Design the plate that closes the lower end of a moving air cylinder, 1,500 a year. It lies under a body 54 mm wide and 26 mm deep and holds in a seal gland that air pushes down with 116 N, or 174 N at proof test. From the cylinder's axis, a fixed 6 mm rod passes through the middle with a wiper lip 7.2 mm across that hangs 1.2 mm into the plate, and fixed 8 mm guide rods pass at 19 mm to each side. The body has M3 threads at 9 mm to each side, 9.5 mm in front, and at 12.2 mm to each side, 7.8 mm behind. At the end of each downward stroke the plate's underside lands with 104 N on two soft rings, 17.5 mm across, round the guide rods. At the end of each upward stroke the gland meets a soft stop on the 6 mm rod, which presses it down on the plate with 121 N, or 181 N at proof test. The rods alone must guide the body, so the plate may not touch them.

The landing face decides the fixing. The rear screws are only 10.3 mm from the guide rods' axes and the soft rings reach out 8.75 mm, so the screw heads overlap them. The heads must therefore lie below the face: countersunk M3, sunk another 0.1 mm. In a 4 mm plate, a counterbore for a 3 mm cap head would leave just 1 mm under it.

The screws carry most at proof with the body raised against its stop: 181 N. The rear pair is nearer the cylinder's axis and takes more of it, 181 × 9.5 / (9.5 + 7.8) = 99 N, or 50 N a screw, little for an M3.

The middle hole is 7.8 mm, which leaves 0.3 mm round the wiper lip. The guide rod holes are 8.6 mm, also 0.3 mm clear a side, so the plate never guides. All three have a lead-in below, where the guide rods enter.

The plate is milled from 6061-T6 flat bar in two set-ups and anodised. Its outline follows the body's, with the front corners cut off.

The model, in build123d:

```python
"""Bottom cover."""

from build123d import *

CLEAR = {3: 3.4, 4: 4.5}  # clearance holes
SCREW = 3  # M3
EDGE = 0.3
GUIDE_PITCH = 38
GUIDE_D = 8
BODY_W = 54
FRONT = -14
BACK = 12
FRONT_W = 25
SIDE_START = -4.5
LAND_X = 12.2
COVER_T = 4
BOTTOM_SCREWS = [(s * x, y) for x, y in ((9, -9.5), (LAND_X, 7.8)) for s in (-1, 1)]
SINK_D = 6.72
SINK_BELOW = 0.1
COVER_HOLE_PLAY = 0.6
WIPER_D = 7.2
GUIDES = [(s * GUIDE_PITCH / 2, 0) for s in (-1, 1)]
COVER_HOLES = (([(0, 0)], WIPER_D + COVER_HOLE_PLAY), (GUIDES, GUIDE_D + COVER_HOLE_PLAY))
HANGING = (Align.CENTER, Align.CENTER, Align.MAX)


def both_sides(right):
    """One outline from its right half."""
    return right + [(-x, y, r) for x, y, r in reversed(right)]


COVER_OUTLINE = both_sides([(FRONT_W / 2, FRONT, 0), (BODY_W / 2, SIDE_START, 0), (BODY_W / 2, BACK, 0)])


def rounded(corners):
    """A sketch of an outline with its corner radii."""
    with BuildSketch() as shape:
        Polygon(*[(x, y) for x, y, _ in corners], align=None)
        for x, y, r in corners:
            if r:
                fillet(shape.vertices().sort_by_distance((x, y, 0))[0], r)
    return shape.sketch


def lead_in(d, size=EDGE):
    Cone(d / 2, d / 2 + size, size, align=HANGING, mode=Mode.SUBTRACT)


def below(z, points):
    """Places on a face that looks down."""
    return [Pos(x, y, z) * Rot(180, 0, 0) for x, y in points]


with BuildPart() as cover:
    extrude(rounded(COVER_OUTLINE), COVER_T)
    chamfer(cover.edges().group_by(Axis.Z)[0], EDGE)
    for rods, d in COVER_HOLES:
        with Locations(*below(0, rods)):
            Hole(d / 2)
            lead_in(d)
    with Locations(*below(0, BOTTOM_SCREWS)):
        CounterSinkHole(CLEAR[SCREW] / 2, SINK_D / 2 + SINK_BELOW, counter_sink_angle=90)

result = cover.part
```
